- Last gear and axle of a small robot's wheel drive.
- It turns at about 80 rpm with 0.18 N·m, peak 0.8 N·m. The wheel carries 20 N, centred at −10.
- Depths are in mm along the axle from the gearcase's wheel-side face, positive into the case.
- Driving pinion: nylon, 12 teeth, module 0.8, 20°, profile shift +0.35, 23.2 mm away, from 2.1 to 8.2.
- Ball bearing 10 × 19 × 5, from −6 to −1.
- Plain bore in the cover: 8.2 mm, from 8.2 to 13.4.
- Wheel hub: it bears on the bearing's inner ring at −6. Its hexagonal socket, 7.1 mm across flats at its mouth and narrowing by 0.6° a side, ends at −13. An ST2.9 × 9.5 screw, its head seated at −15, comes through that floor.
- Room: case floor at 1.8 with a 15 mm hole, side wall 19.8 mm from the axis. Another gear passes over from 8.2 up.
- Household dust and hair, light grease. 200,000 a year.

Gear, shaft and wheel drive become one moulding, so no joint between them has to carry 0.8 N·m. Acetal runs well on the nylon pinion and holds its size in damp air.

The centre distance gives 46 teeth, with a shift of −0.35 to match. At the peak the teeth carry 800 / 18.4 = 43 N. On 5.2 mm of face, sharp roots would give a form factor of 0.26 and about 40 MPa, and their corners would raise the stress further; acetal cracks from such notches. So the roots have a radius of 0.25 mm, which stays clear of the pinion's tips. It lifts the form factor to 0.29 and brings the stress down to about 36 MPa. The curve still raises that by nearly half, to some 53 MPa, but acetal yields only above 60, and steady running brings less than a quarter of it. The toothed disc lies from 2.4 to 7.6, 0.6 mm clear of floor and neighbour. It is cored to a 2.2 mm web, and the shaft is bored 5.4 mm, so that thick sections don't sink.

The bearing seat has 0.04 mm of press and a shoulder at −1. The far end is an 8 mm journal with 0.2 mm of play.

A hexagon, 7 mm across at its root and tapered like the socket, turns the wheel. It ends at −12.4, 0.6 mm short of the socket's floor, so the screw doesn't pull the hub against the hexagon. The bearing seat ends at −5.7, and the hexagon is carried up to it. The inner ring may be 0.12 mm narrower than its 5 mm, and with a seat that ended flush at −6 the hub would then land on the shaft's step and not clamp the bearing. At −5.7 the step stays 0.18 mm clear of the hub even then.

The part in CadQuery (millimetres):

```python
"""Wheel output gear."""

import math
import cadquery as cq

RIB_DRAFT = 0.6
PIN_DRAFT = 0.75
PILOT = 2.5
PRESS = 0.04
WHEEL_STAGES = [(0.5, 11, 44), (0.6, 12, 48), (0.8, 12, 46)]
PRESSURE, SHIFT, BACKLASH, GEAR_RIM = 20, 0.35, 0.12, 1.5
ROOT_RADIUS = 0.25
HEX, HEX_END = 7, -12.4


def polar(r, angle):
    return r * math.cos(math.radians(angle)), r * math.sin(math.radians(angle))


def teeth(module, count, shift, z0, z1):
    """An involute spur gear from z0 to z1 with a tooth on +x."""
    pressure = math.radians(PRESSURE)
    pitch = module * count / 2
    base, root, tip = pitch * math.cos(pressure), pitch + module * (shift - 1.25), pitch + module * (shift + 0.95)
    involute = lambda r: math.tan(a := math.acos(base / r)) - a
    thick = module * (math.pi / 2 + 2 * shift * math.tan(pressure)) - BACKLASH / 2
    half = lambda r: math.degrees(thick / 2 / pitch + involute(pitch) - involute(max(r, base)))
    middle = (root + tip) / 2
    outline = cq.Workplane("XY", origin=(0, 0, z0)).moveTo(*polar(root, -half(root)))
    for k in range(count):
        angle = 360 * k / count
        if k:
            outline = outline.lineTo(*polar(root, angle - half(root)))
        outline = (
            outline.threePointArc(polar(middle, angle - half(middle)), polar(tip, angle - half(tip)))
            .lineTo(*polar(tip, angle + half(tip)))
            .threePointArc(polar(middle, angle + half(middle)), polar(root, angle + half(root)))
        )
    return outline.close().extrude(z1 - z0)


def rim_radius(stage):
    """The middle of the rim under a wheel's teeth."""
    return stage[0] * (stage[2] / 2 - 1.25 - SHIFT) - GEAR_RIM / 2


stage = WHEEL_STAGES[2]
gear = (
    teeth(stage[0], stage[2], -SHIFT, 2.4, 7.6)
    .edges("|Z")
    .filter(lambda edge: math.hypot(edge.Center().x, edge.Center().y) < 18)
    .fillet(ROOT_RADIUS)  # acetal cracks from sharp roots
)

# The ring between the wheel's hub and its rim
web = (
    cq.Workplane("XY", origin=(0, 0, 4.6))
    .circle(rim_radius(stage) - GEAR_RIM / 2)
    .circle(12 / 2)
    .extrude(7.6 - 4.6)
)
gear = gear.cut(web)

# The bearing seat stops short of the inner ring's face, so that the hub clamps the ring
hub = (
    cq.Workplane("XZ")
    .polyline([
        (0, 13), (3.7, 13), (4, 12.7), (4, 7.6), (6, 7.6), (6, -1),
        (5 + PRESS / 2, -1), (5 + PRESS / 2, -5.3), (4.6, -5.7), (0, -5.7),
    ])
    .close()
    .revolve(360, (0, 0, 0), (0, 1, 0))
)
gear = gear.union(hub)

# drives the wheel, and ends short so that the hub doesn't bear on its end and clears the gate
drive = (
    cq.Workplane("XY", origin=(0, 0, -5.7))
    .polygon(6, HEX / math.cos(math.radians(30)))
    .extrude(HEX_END + 5.7, taper=RIB_DRAFT)
)
gear = gear.union(drive)

bore = cq.Workplane("XY", origin=(0, 0, 13)).circle(5.4 / 2).extrude(-2 - 13, taper=RIB_DRAFT)
# Cored hole for a thread-forming screw, with its mouth at the hexagon's end
pilot = cq.Workplane("XY", origin=(0, 0, HEX_END)).circle(PILOT / 2).extrude(-3.6 - HEX_END, taper=PIN_DRAFT)
gear = gear.cut(bore).cut(pilot)

result = gear
```
